A navigation scanner stands on top of a truck's sensor post, and it needs a roof against knocks and falling dirt. The same part must cover the back of the sensor head.

Datum: the scanner's axis, and the top of the plate it stands on. The scanner is 76 mm across and 142 mm high; its window is from 86 to 130 mm up and must see freely forward and to both sides. Straight back there is only the load, so that view may be lost. Two pillars end 161 mm up, 64 mm behind the axis and 56 mm to each side, with M6 threads on top. The head's back is flat and 156 mm wide, 96 mm behind the axis, and reaches 6 mm below datum. A rear camera may come later: leave it two M5 threads in the back, 45 mm to each side, 89 mm up.

Stay within 100 mm ahead of the axis and 85 mm to each side. 200 a year.

Roof and back can be one sheet, because the back view isn't needed. I cut it from 3 mm mild steel and fold it on four sides: a long leg down the back, and lips of 20 mm at front and sides.

The roof rests on the pillars with two 6.6 mm holes and reaches 84 mm ahead of the axis, so it overhangs the pillars by 148 mm. The lips stiffen it there. They end 144 mm up, which is 2 mm above the scanner's top and 14 mm above its window, so they don't cut the view. The corners between the folds stay open; the part then needs no welding.

The back leg covers the full 156 mm and runs down to 18 mm below datum, past the head's lower edge. It hides about 39° to each side of straight back.

The camera's two M5 threads are tapped in the 3 mm sheet, which is enough for a light unit. Until then short screws close them.

The part in CadQuery (millimetres):

```python
"""Lidar cap. Shields the lidar and closes the head's back.

x runs forward and z up, from the truck's origin: the scanner's axis is at x = 168, y = 0, and the top of its plate at z = 1786.
"""

import cadquery as cq

SIDES = (-1, 1)  # right, left
CLEAR = {3: 3.4, 4: 4.5, 5: 5.5, 6: 6.6, 8: 9, 10: 11, 12: 13.5, 16: 17.5}  # ISO 273 clearance holes
HEAD_X = (72, 215)
HEAD_HALF = 78
HEIGHT = 1950
CAP_T, CAP_FRONT, CAP_LIP, CAP_FOOT = 3, 252, 20, 1768
PILLAR_X = 104
PILLAR_Y = 56
CAP_SCREWS = [(s * 45, 1875) for s in SIDES]  # they close the holes for a rear camera

rear, corner = HEAD_X[0] - CAP_T, 2 * CAP_T


def band(plane, right, right_foot, left, left_foot):
    """The section of a bent strip: up the right side, along the top and down the left side, with rounded corners."""
    inner = corner - CAP_T
    return (
        plane.moveTo(right, right_foot)
        .lineTo(right, HEIGHT - corner)
        .tangentArcPoint((-corner, corner))
        .lineTo(left + corner, HEIGHT)
        .tangentArcPoint((-corner, -corner))
        .lineTo(left, left_foot)
        .lineTo(left + CAP_T, left_foot)
        .lineTo(left + CAP_T, HEIGHT - corner)
        .tangentArcPoint((inner, inner))
        .lineTo(right - corner, HEIGHT - CAP_T)
        .tangentArcPoint((inner, -inner))
        .lineTo(right - CAP_T, right_foot)
        .close()
    )


lengthwise = band(cq.Workplane("XZ"), CAP_FRONT, HEIGHT - CAP_LIP, rear, CAP_FOOT).extrude(
    HEAD_HALF - corner - 2, both=True
)
crosswise = band(
    cq.Workplane("YZ", origin=(rear + corner + 2, 0, 0)),
    HEAD_HALF, HEIGHT - CAP_LIP, -HEAD_HALF, HEIGHT - CAP_LIP,
).extrude(CAP_FRONT - rear - 2 * corner - 4)
back = cq.Workplane("XY", origin=(rear, 0, CAP_FOOT)).box(
    CAP_T, 2 * HEAD_HALF, HEIGHT - corner - 2 - CAP_FOOT, centered=(False, True, False)
)

pillar_holes = (
    cq.Workplane("XY", origin=(0, 0, HEIGHT - CAP_T))
    .pushPoints([(PILLAR_X, s * PILLAR_Y) for s in SIDES])
    .circle(CLEAR[6] / 2)
    .extrude(CAP_T)
)
screw_holes = (
    cq.Workplane("YZ", origin=(rear, 0, 0))
    .pushPoints(CAP_SCREWS)
    .circle(5 / 2)
    .extrude(CAP_T)
)

result = lengthwise.union(crosswise).union(back).cut(pillar_holes).cut(screw_holes)
```
